Two of these run the length of the bed on which a tube furnace slides, one at the front and one at the rear.

From the bed's middle, along x:
- End plates close the bed 1807 mm apart and cover the beams' ends.
- Cross tubes, 60 mm wide and 30 mm high, meet the inner side at x = ±300, ±600 and ±870 mm.
- Bushes for levelling feet, 19.8 mm across and 29.5 mm long, stand upright on the centre line at x = 0, ±385 and ±770 mm. Each has a 24 mm collar below.
- A flat deck lies on top.
- On the rear beam, two small cord plates overlap the outer face at x = -290 and 185 mm.

The middle foot hangs free between two carts, so the inner span is 770 mm. The furnace puts 500 N in its middle, shared by both beams. A quartz tube runs through the furnace with 3.5 mm of air round it, so sag should stay near 0.2 mm.

Dry room. 120 a year.

Sag governs here, not strength. I use rectangular tube, 60 x 30 x 2 mm, laid flat. It is as high as the cross tubes, so the deck rests on all of them at once. Two beams of about 52,000 mm⁴ each sag 500 x 770³ / (48 x 210,000 x 104,000) = 0.22 mm, even without the deck's help.

S235 tube only needs sawing to 1807 mm and drilling, and it welds well to the rest of the bed.

The holes for the foot bushes are 20 mm and go through both walls. A bush held above and below keeps its foot upright, and its collar passes the load into the lower wall. The middle hole weakens the beam where it bends most. With the bush ignored, the stress there is still only about 20 MPa.

The end plates and bushes shut the tube when they are welded, so a 3 mm hole in the underside at x = -870 lets the hot air out. The two beams are alike.

The part in build123d (millimetres):

```python
"""Bed beam."""

from build123d import *

WELD_VENT = 3  # lets the air out of a tube that is welded shut
BED_L = 1810
BED_TUBE = (60, 30)
BED_WALL = 2
COVER_T = 1.5
FEET_X = [385 * k for k in range(-2, 3)]
BUSH_D = 20
CROSS_X = (-870, -600, -300, 300, 600, 870)
Z = Vector(0, 0, 1)
CUT = Mode.SUBTRACT


def outline(points):
    return Face(Wire.make_polygon([(u, v, 0) for u, v in points]))


def prism(section, start, end, plane=Plane.XY, mode=Mode.ADD, at=((0, 0),)):
    """Extrudes a section (a face, a sketch or corner points) between two heights over a plane, at each of the places."""
    face = outline(section) if isinstance(section, list) else section.face()
    feature = Solid.extrude(face, Z * (end - start))
    with Locations(*[plane.location * Pos(u, v, start) for u, v in at]):
        add(feature, mode=mode)


def slab(size, start, end, at=((0, 0),), plane=Plane.XY, r=0, mode=Mode.ADD):
    """Rectangular pads or windows, with corners of radius r."""
    with BuildSketch() as section:
        RectangleRounded(*size, r) if r else Rectangle(*size)
    prism(section.sketch, start, end, plane, mode, at)


def boss(d, start, end, at=((0, 0),), plane=Plane.XY, mode=Mode.ADD):
    with BuildSketch() as section:
        Circle(d / 2)
    prism(section.sketch, start, end, plane, mode, at)


def holes(d, start, end, at=((0, 0),), plane=Plane.XY):
    boss(d, start, end, at, plane, CUT)


def box_tube(w, h, wall, start, end, plane):
    slab((w, h), start, end, plane=plane, r=1.5 * wall)
    slab((w - 2 * wall, h - 2 * wall), start, end, plane=plane, r=0.5 * wall, mode=CUT)


with BuildPart() as beam:
    box_tube(*BED_TUBE, BED_WALL, -BED_L / 2 + COVER_T, BED_L / 2 - COVER_T, Plane.YZ)
    holes(BUSH_D, -BED_TUBE[1], BED_TUBE[1], [(x, 0) for x in FEET_X])
    holes(WELD_VENT, -BED_TUBE[1], 0, [(CROSS_X[0], 0)])

result = beam.part
```
